- Carries a sprung current brush on the rear of a steel cradle and keeps welding voltage, up to 100 V, off that steel.
- Datum: the line through two M5 threads in the cradle's upright face, 44 mm apart. The cradle's top edge is 22 mm above it.
- The brush holder has two M5 threads on the centre line, 33 and 48 mm above the datum. Its back is 25 mm wide near the cradle's screws. Its own screws come from the cradle's side, with heads 9.5 mm across.
- Room: up to 56 mm above the datum. Above that, M10 clamp bolts sweep past, in the 16 mm kept for them under a turning table.
- Load: 37 N downwards, about 21 mm out from the holder's mounting face.
- Heat from the brush, carbon dust, weld spatter.
- 1,000 a year.

The plate must insulate, stay stiff when warm and survive spatter. Phenolic laminate does all three, and it can be drilled and milled from flat sheet without a mould.

It is 60 mm wide, 66 mm high and 6 mm thick. The thickness is also the air gap between the cradle and the part of the holder that hangs below the plate. The brush force bends the plate where it leaves the cradle's top edge: 37 N x 24 mm over 360 mm³ is about 2.5 MPa, very little for this material.

The two pairs of 5.5 mm holes are kept apart. The cradle's screws sit 22 mm either side of the centre, so a 10 mm washer stays 4.5 mm from the live holder. The lower holder screw's head clears the cradle's top edge by 6 mm.

The top edge is 56 mm above the datum, right at the limit of the bolts' room. A washer, a nut and two spare threads take 2 + 8.4 + 3 = 13.4 mm of the 16 mm under the table, which leaves 2.6 mm over the plate. A bolt that stands out more than 16 mm would strike it.

CAD program (CadQuery, mm):

```python
"""Brush insulator. x = 0 is the centre line; y points up, and the brief's datum is at y = 16; z = 0 is the holder's side."""

import cadquery as cq

THREAD = {3: (0.5, 2.5, 3.4), 4: (0.7, 3.3, 4.5), 5: (0.8, 4.2, 5.5), 6: (1, 5, 6.6), 8: (1.25, 6.8, 9)}
CLEAR = {d: sizes[2] for d, sizes in THREAD.items()}
INSULATOR_W, INSULATOR_T, INSULATOR_ZS = 60, 6, (6, 72)
INSULATOR_BOLTS, HOLDER_BOLT_ZS = [(-22, 16), (22, 16)], (49, 64)

plate = (
    cq.Workplane("XY")
    .center(0, sum(INSULATOR_ZS) / 2)
    .rect(INSULATOR_W, INSULATOR_ZS[1] - INSULATOR_ZS[0])
    .extrude(INSULATOR_T)
    .edges("|Z")
    .fillet(2)
)
bolt_holes = (
    cq.Workplane("XY")
    .pushPoints([*INSULATOR_BOLTS, *[(0, z) for z in HOLDER_BOLT_ZS]])
    .circle(CLEAR[5] / 2)
    .extrude(INSULATOR_T)
)

result = plate.cut(bolt_holes)
```
